Two shears blades, each 3.2 mm thick, turn on this part. The front one has a 7 mm bore and must swing freely; the rear one is tapped M6 x 1 and must not turn on it. Under the head lies a wave washer, 7.2 x 13 x 0.15 mm, which presses the blades together properly when it is squeezed to 0.18 mm. A lock nut 7 mm high goes on behind the rear blade. Cutting bone pushes the blades across each other with up to 1,400 N. The owner should be able to take up wear with ordinary household tools, and the shears go in the dishwasher. Yearly quantity: 200,000.

The blades' thickness varies, so the washer has to be set by turning the part and then locking it. A screw does that. Its thread goes through the rear blade and the nut fixes it there, so the swinging blade can't loosen it.

The front blade turns on a plain 6.9 mm shoulder, which leaves 0.1 mm of play. It is 1.9 mm long and stops short of the rear blade, so it never limits the setting. About 1.7 mm of it bears in the bore: 1,400/(6.9 x 1.7) is about 120 MPa.

I cold head it from 304 stainless and roll the thread, which also hardens it. That matters, since 1,400 N acting 2.3 mm above the rear blade bends the 4.8 mm core to about 300 MPa. At 15 mm long it passes right through the nut. The 13.5 mm domed head covers the washer, and its 1.3 mm slot takes an ordinary flat screwdriver.

CAD program (CadQuery, mm):

```python
"""Pivot screw."""

import math

import cadquery as cq

BORE = 7  # in the front blade; the rear one is tapped for the screw
HEAD_D, HEAD_RIM, HEAD_H = 13.5, 0.8, 3
DRIVE_L = 11.2
DRIVE_W = 1.3
DRIVE_DEPTH = 2.1
SHOULDER_D = BORE - 0.1
SHOULDER_L = 1.9
THREAD = 6
SCREW_L = 15

# the dome is a sphere centred on the axis, through the top and the rim of the head
rise = HEAD_H - HEAD_RIM
dome_r = ((HEAD_D / 2) ** 2 + rise**2) / (2 * rise)
half_angle = math.asin(HEAD_D / 2 / dome_r) / 2
dome_mid = (
    dome_r * math.sin(half_angle),
    HEAD_H - dome_r * (1 - math.cos(half_angle)),
)

screw = (
    cq.Workplane("XZ")
    .moveTo(0, HEAD_H)
    .threePointArc(dome_mid, (HEAD_D / 2, HEAD_RIM))
    .lineTo(HEAD_D / 2, 0)
    .lineTo(SHOULDER_D / 2, 0)
    .lineTo(SHOULDER_D / 2, -SHOULDER_L)
    .lineTo(THREAD / 2, -SHOULDER_L - 0.3)
    .lineTo(THREAD / 2, 0.5 - SCREW_L)
    .lineTo(THREAD / 2 - 0.5, -SCREW_L)
    .lineTo(0, -SCREW_L)
    .close()
    .revolve(360, (0, 0, 0), (0, 1, 0))
)

drive = (
    cq.Workplane("XY")
    .workplane(offset=HEAD_H)
    .rect(DRIVE_L, DRIVE_W)
    .extrude(-DRIVE_DEPTH)
)

result = screw.cut(drive)
```
